A suction cup hangs on a ball so that it can follow curved glass. I need the upper half of the ball's housing, which also carries the post above it: 240 a year, six per gripper.

Datum is the ball's centre. The ball is 22 mm, and its 10.5 mm neck, blended into it with a 1.5 mm radius, leaves sideways and must tilt at least 20 degrees each way. A separate lower half has its top face 0.75 mm below centre, and M6 threads 18.5 mm to either side, square to the neck.

The post is a tube on the vertical axis. Its end is turned to 18.45 mm for 14 mm, with a 4.2 mm cross hole 8 mm up for a 4 × 24 mm spring pin. Retaining compound goes in as well.

The cup pulls with up to 380 N, 48 mm from the ball's centre. Locked, the ball must not turn.

The housing must grip the ball hard, yet leave its neck free. I make the jaw only 13 mm wide. Its edge then lies 54 degrees from the neck's axis and the edge of the neck's blend 33 degrees, which leaves about 21 degrees of tilt. Above the jaw, a wider brim starts 12.5 mm over the centre, so the rising neck clears it as well.

The jaw's face is 0.75 mm above centre. With the lower half that makes a 1.5 mm gap, so the screws squeeze the ball before the halves meet. Two M6 screws at 6 N m give about 10 kN. With a friction of 0.1 the ball holds 2 × 0.1 × 10 kN × 11 mm = 22 N m, against 18 N m. That margin needs a test.

The 25 mm boss has an 18.5 mm bore, 14 mm deep, with 3 mm of metal between its floor and the ball. A 4 mm cross hole grips the spring pin. The piece is milled from 6061 from above and below.

CAD program (CadQuery, mm):

```python
"""Ball socket."""

import math
import cadquery as cq

LEAD = 0.5  # lead-in chamfer
SLIT = 1.5
CLEAR = {4: 4.5, 5: 5.5, 6: 6.6, 8: 9.0, 10: 11.0, 12: 13.0}
UPRIGHT_FIT = 18.5
BALL_D = 22
JAW_W = 13
JAW_SCREW = 18.5
BRIM_W = 26
BRIM_Z = 12.5
BRIM_TOP = 16
BOSS_D, BOSS_TOP, BOSS_FLOOR, CROSS_PIN, CROSS_PIN_Z = 25, 28, 14, 4, 22  # pin


def polar(radius, angle):
    return radius * math.cos(math.radians(angle)), radius * math.sin(math.radians(angle))


def brim(z, height):
    """The oval flange between the boss and the two screws."""
    boss, ear = BRIM_W / 2, JAW_W / 2
    lean = math.degrees(math.acos((boss - ear) / JAW_SCREW))
    ax, ay = polar(boss, lean)
    bx, by = polar(ear, lean)
    bx += JAW_SCREW
    return (
        cq.Workplane("XY", origin=(0, 0, z))
        .moveTo(bx, -by)
        .threePointArc((JAW_SCREW + ear, 0), (bx, by))
        .lineTo(ax, ay)
        .threePointArc((0, boss), (-ax, ay))
        .lineTo(-bx, by)
        .threePointArc((-JAW_SCREW - ear, 0), (-bx, -by))
        .lineTo(-ax, -ay)
        .threePointArc((0, -boss), (ax, -ay))
        .close()
        .extrude(height)
    )


jaw_sides = (
    cq.Workplane("XY")
    .rarray(1, JAW_W + BRIM_W, 1, 2)
    .rect(4 * JAW_SCREW, BRIM_W)
    .extrude(BRIM_Z)
)
boss = cq.Workplane("XY", origin=(0, 0, BRIM_TOP)).circle(BOSS_D / 2).extrude(BOSS_TOP - BRIM_TOP)
screws = cq.Workplane("XY").rarray(2 * JAW_SCREW, 1, 2, 1).circle(CLEAR[6] / 2).extrude(BRIM_TOP)
ball = cq.Workplane("XZ").sphere(BALL_D / 2)
upright = (
    cq.Workplane("XY", origin=(0, 0, BOSS_FLOOR))
    .circle(UPRIGHT_FIT / 2)
    .extrude(BOSS_TOP - BOSS_FLOOR)
)
cross_pin = (
    cq.Workplane("XZ", origin=(0, BOSS_D / 2, CROSS_PIN_Z))
    .circle(CROSS_PIN / 2)
    .extrude(BOSS_D + 1)
)
cross_pin_lead = cq.Workplane(
    obj=cq.Solid.makeCone(
        CROSS_PIN / 2 + LEAD,
        CROSS_PIN / 2,
        LEAD,
        cq.Vector(0, BOSS_D / 2, CROSS_PIN_Z),
        cq.Vector(0, -1, 0),
    )
)

socket = (
    brim(SLIT / 2, BRIM_TOP - SLIT / 2)
    .cut(jaw_sides)
    .union(boss)
    .cut(screws)
    .cut(ball)
    .cut(upright)
)
socket = socket.faces(">Z").edges(cq.selectors.RadiusNthSelector(0)).chamfer(LEAD)
socket = socket.cut(cross_pin).cut(cross_pin_lead)

result = socket
```
